A steel cross bar ties a bed's two headboard posts together, and this bracket fixes one end of it to a post.

1. The bar is 40 mm high and 20 mm deep, and ends 6 mm from the post's flat inner face. It has a 9 mm hole from front to back at mid-height, 25 mm from the post.
2. The post has two M8 threads, 14 mm behind the bar's front face, 40 mm above and below the bar's centreline. Their bolt heads are 19 mm wide.
3. The threads may be up to 2 mm out in height.
4. If the floor is uneven, the bar can put 620 N downward on the bracket.
5. Indoors, out of sight, handled by the buyer.
6. The same part should serve both posts. Yearly need: 10,000.

At 10,000 a year, a blanked and bent steel bracket is cheap. It is 3 mm DC01 strip, zinc-plated. The plate, 104 mm long, fits in the 6 mm gap beside the bar's end. A 40 mm wide tab is bent out in front of the bar, with a 9 mm hole 25 mm from the post.

The load acts in the tab's own plane: 620 x 25 = 15,500 N·mm on 800 mm³ is 19 N/mm². The plate works harder, as it is bent flatwise. It heels on the tab's lower edge and hangs on the upper bolt, 60 mm higher, which pulls with 15,500 / 60 = 258 N. The relief is 18 mm from the bolt's centre, and the plate is 24 mm wide there: 258 x 18 = 4,650 N·mm on 24 x 3² / 6 = 36 mm³ is 129 N/mm². That is on the high side, since the bolt's head shortens the lever, and DC01 yields at 140 N/mm² or more. The plate's holes are 13 x 9 mm slots, upright, to take up the height error. Clamping holds the setting, and if it slips, the slot's end stops the bolt.

Reliefs 4 mm wide beside the tab keep the bend from tearing the plate. The free corners are rounded, 16 mm on the tab and 8 mm on the plate. The bracket is symmetrical about the bar's centreline, so it turns over for the other post.

The model, in OpenSCAD:

```openscad
// Cross bar bracket, lying on its plate: the post's face is z = 0, the bar's centreline y = 0 and the bar's front face x = -2.

$fn = 96;

BOLT_HOLE = 9;
SLOT_L = 13;
SHEET = 3;
BEND_R = 2;
RELIEF = 4;
RELIEF_R = 1.5;
TAB_W = 40;

length = 104;
x0 = -2;
x1 = 26;
slot_x = 12;
pitch = 80;
reach = 52;
hole = 25;
tab_r = 16;
corner = 8;

notch_w = TAB_W + 2 * RELIEF;
eps = 0.01;

function arc(c, r, from, to, steps = 24) =
    [for (i = [0 : steps])
        let (a = from + (to - from) * i / steps)
        c + r * [cos(a), sin(a)]];

// Two flanges from the y axis, along x and along z; the one along z has rounded corners.
module bent_angle(along_x, along_z, width, corner) {
    bend = BEND_R + SHEET;
    intersection() {
        rotate([90, 0, 0])
            linear_extrude(width + 2 * eps, center = true)
                polygon(concat(
                    [[along_x, 0]],
                    arc([bend, bend], bend, 270, 180),
                    [[0, along_z], [SHEET, along_z]],
                    arc([bend, bend], BEND_R, 180, 270),
                    [[along_x, SHEET]]
                ));
        translate([-eps, 0, 0])
            rotate([90, 0, 90])
                linear_extrude(along_x + 2 * eps)
                    hull() {
                        translate([-width / 2, -eps])
                            square([width, SHEET]);
                        for (side = [-1, 1])
                            translate([side * (width / 2 - corner), along_z - corner])
                                circle(corner);
                    }
    }
}

module notch() {
    translate([x0 - eps, -notch_w / 2])
        square([-x0 + eps, notch_w]);
}

module blank() {
    translate([x0, -length / 2])
        square([x1 - x0, length]);
}

module slot() {
    hull()
        for (side = [-1, 1])
            translate([0, side * (SLOT_L - BOLT_HOLE) / 2])
                circle(d = BOLT_HOLE);
}

module plate() {
    linear_extrude(SHEET)
        difference() {
            intersection() {
                offset(r = corner) offset(delta = -corner)
                    blank();
                offset(r = RELIEF_R) offset(delta = -RELIEF_R)
                    difference() {
                        blank();
                        notch();
                    }
            }
            for (side = [-1, 1]) {
                translate([0, side * (TAB_W + RELIEF) / 2])
                    circle(RELIEF / 2);
                translate([slot_x, side * pitch / 2])
                    slot();
            }
        }
}

module bolt_hole() {
    translate([-BEND_R - SHEET - eps, 0, hole])
        rotate([0, 90, 0])
            cylinder(h = BEND_R + SHEET + eps, d = BOLT_HOLE);
}

difference() {
    union() {
        plate();
        translate([-BEND_R - SHEET, 0, 0])
            bent_angle(2 * (BEND_R + SHEET), reach, TAB_W, tab_r);
    }
    bolt_hole();
}
```
